Inside a robot's outer arm, a connector panel has to be held above the motors. Measure x forward from the elbow axis, y sideways and z from the arm's underside.

Stand the part on four posts with M4 threads at x = 2 and 14, y = ±43, tops at z = 28. The panel's underside is at z = 169.3, with two Ø4.5 screw holes at x = 37, y = ±15; they need threads below. A 40 mm square motor on the elbow axis reaches z = 105, and the next motor starts at x = 30. The cover's inside is 50 mm from the centre plane at z = 112 and leans inward above.

Eight leads and tubes, 3.5 to 6 mm thick, start behind your part and must pass forward under the panel without chafing. An M4 earth stud is wanted too. The moving cable conduit tugs with about 10 N at the top of its fitting, which stands on the panel and ends at z = 194. Yearly number: 4,000.

Between the two motors there are 10 mm, which suits a sheet standing on edge. I laser-cut it from 2.5 mm DC01, zinc-plated, and bend it twice. The upright is at x = 24 to 26.5, the foot turns back over the posts, and the top turns forward under the panel's screws.

It is 98 mm wide up to z = 112 and narrows to 76 mm at the top, as the cover leans in. An arch 70 mm wide and 20 high leaves a leg 14 mm wide on each side.

Bending is greatest in those legs. The 10 N acts about 165 mm above the foot, and two legs have 2 × 14 × 2.5² / 6 = 29 mm³, so the stress is 57 MPa, well within mild sheet.

A window 58 × 28 mm, centred at z = 143, passes the leads; its 6 mm corners take a rubber edging. The top has two holes for clinch nuts, and the upright has one for the earth stud.

The part in OpenSCAD (millimetres):

```openscad
// Panel stay.

$fn = 96;
eps = 0.01;

CLEAR_4 = 4.5;

function both_sides(points) = [for (p = points, side = [1, -1]) [p[0], side * p[1]]];

COVER_HIGH = 174.3;
COVER_WALL = 2.5;
LOW_DECK = 28;
STAY_POSTS = both_sides([[2, 43], [14, 43]]);
SHEET = 2.5;
BEND_R = 2.5;
CLINCH_HOLE = 5.4;
STUD_D = 4;
PANEL_Z = COVER_HIGH - COVER_WALL - SHEET;
STAY_X = 24;
STAY_FOOT_END = -3;
STAY_TOP_END = 44;
STAY_TIES = both_sides([[37, 15]]);
STAY_HALF = 49;
STAY_TOP_HALF = 38;
STAY_SHOULDER = 112;
STAY_ARCH = 48;
STAY_ARCH_HALF = 35;
STAY_WINDOW = [143, 58, 28];  // height, width and depth of the cable window
WINDOW_CORNER = 6;
STAY_EARTH = [-28, 104];  // earth stud

back = STAY_X;
front = STAY_X + SHEET;
foot = LOW_DECK;
top = PANEL_Z;

function arc(centre, r, from, to, steps = $fn / 4) =
    [for (i = [0:steps]) let (a = from + (to - from) * i / steps)
        centre + r * [cos(a), sin(a)]];

module bore(d, z0, z1, at = [[0, 0]]) {
    for (p = at)
        translate([p[0], p[1], z0 - eps])
            cylinder(d = d, h = z1 - z0 + 2 * eps);
}

// The bent sheet seen from the side: x and z.
module side_profile() {
    foot_bend = [back - BEND_R, foot + SHEET + BEND_R];
    top_bend = [front + BEND_R, top - SHEET - BEND_R];
    polygon(concat(
        [[STAY_FOOT_END, foot]],
        arc(foot_bend, BEND_R + SHEET, -90, 0),
        arc(top_bend, BEND_R, 180, 90),
        [[STAY_TOP_END, top - SHEET], [STAY_TOP_END, top]],
        arc(top_bend, BEND_R + SHEET, 90, 180),
        arc(foot_bend, BEND_R, 0, -90),
        [[STAY_FOOT_END, foot + SHEET]]
    ));
}

// The stay seen along the arm: y and z of its right half.
stay_outline = [
    [STAY_ARCH_HALF, STAY_ARCH],
    [STAY_ARCH_HALF, foot - eps],
    [STAY_HALF, foot - eps],
    [STAY_HALF, STAY_SHOULDER],
    [STAY_TOP_HALF, top - 12],
    [STAY_TOP_HALF, top + eps]
];

module face_profile() {
    difference() {
        polygon(concat(
            stay_outline,
            [for (i = [len(stay_outline) - 1:-1:0]) [-stay_outline[i][0], stay_outline[i][1]]]
        ));
        translate([0, STAY_WINDOW[0]])
            offset(r = WINDOW_CORNER)
                square([STAY_WINDOW[1] - 2 * WINDOW_CORNER, STAY_WINDOW[2] - 2 * WINDOW_CORNER], center = true);
    }
}

module stay() {
    difference() {
        intersection() {
            rotate([90, 0, 0])
                linear_extrude(2 * STAY_HALF + 2 * eps, center = true)
                    side_profile();
            rotate([90, 0, 90])
                linear_extrude(4 * STAY_TOP_END, center = true)
                    face_profile();
        }
        bore(CLEAR_4, foot, foot + SHEET, STAY_POSTS);
        bore(CLINCH_HOLE, top - SHEET, top, STAY_TIES);
        translate([STAY_X, 0, 0])
            rotate([90, 0, 90])
                bore(STUD_D, 0, SHEET, [STAY_EARTH]);
    }
}

stay();
```
